- Purpose: stop air leaking where a floor robot's dust box docks against the wall of its bay. The box comes out each time it is emptied, square to that wall.
- Datum: the centre of the air passage, which is 48 mm wide and 12 mm high.
- The wall side is flat but made of two pieces. A soft bellows flange forms its inner part, out to 62.8 × 26.8 mm; the rigid wall starts 0.1 mm beyond. The seam must be covered.
- Bellows opening: 59 × 23 mm.
- The box's face is flat there, with an inlet 52 × 14 mm centred 1 mm below the datum, and stops 1.6 mm from the wall.
- Another seal begins 16 mm above the centre.
- Suction up to 6 kPa, dusty air.
- Push on the box should stay low, as a thumb latch holds it.
- 100,000 a year.

A low closing force over an uneven seam calls for soft closed-cell foam. It is blanked from self-adhesive sheet on a steel-rule die and stuck to the wall side, so it stays behind when the box is drawn out.

The sheet is 2.3 mm thick. Closed to 1.6 mm it is squeezed by about 30%, enough to follow both faces without a hard push on the latch.

The ring is 67.2 × 31.2 mm outside and 59.5 × 23.5 mm inside, a band of 3.85 mm. About 1.65 mm of it lies on the bellows' flange and 2.1 mm on the rigid wall, so the seam between them is sealed and the flange is held down. The top edge is 15.6 mm from the centre, 0.4 mm short of the next seal. The inner and outer corners are rounded about common centres, which keeps the band's width there and suits a bent steel rule.

The model, in build123d:

```python
"""Inlet gasket. y points up, and the air passage's centre is at x = 0, y = 31.5. The box presses on the face at z = 0; the face at z = 2.3 sticks to the wall."""

from math import hypot
from build123d import *

THROAT_X = (-24, 24)
THROAT_Z = (25.5, 37.5)
BOOT_FOLD = (1.95, 5.75)
BOOT_FLANGE = (7.4, 0.8)
INLET_GASKET_T = 2.3


def outline(points):
    """A polygon; a third number rounds that corner."""
    with BuildSketch() as sketch:
        with BuildLine():
            Polyline([p[:2] for p in points], close=True)
        make_face()
        for radius in sorted({p[2] for p in points if len(p) > 2}):
            spots = [p for p in points if p[2:] == (radius,)]
            fillet([v for v in sketch.vertices() if any(hypot(v.X - p[0], v.Y - p[1]) < 1e-5 for p in spots)], radius)
    return sketch.sketch


def slab(x0, x1, y0, y1, radius=0):
    return outline([(x, y, radius)[:3 if radius else 2] for x, y in ((x0, y0), (x1, y0), (x1, y1), (x0, y1))])


def round_throat(gap):
    return slab(THROAT_X[0] - gap, THROAT_X[1] + gap, THROAT_Z[0] - gap, THROAT_Z[1] + gap, gap - 1.2)


with BuildPart() as part:
    extrude(round_throat(BOOT_FLANGE[0] + 2.2) - round_throat(BOOT_FOLD[1]), INLET_GASKET_T)

result = part.part
```
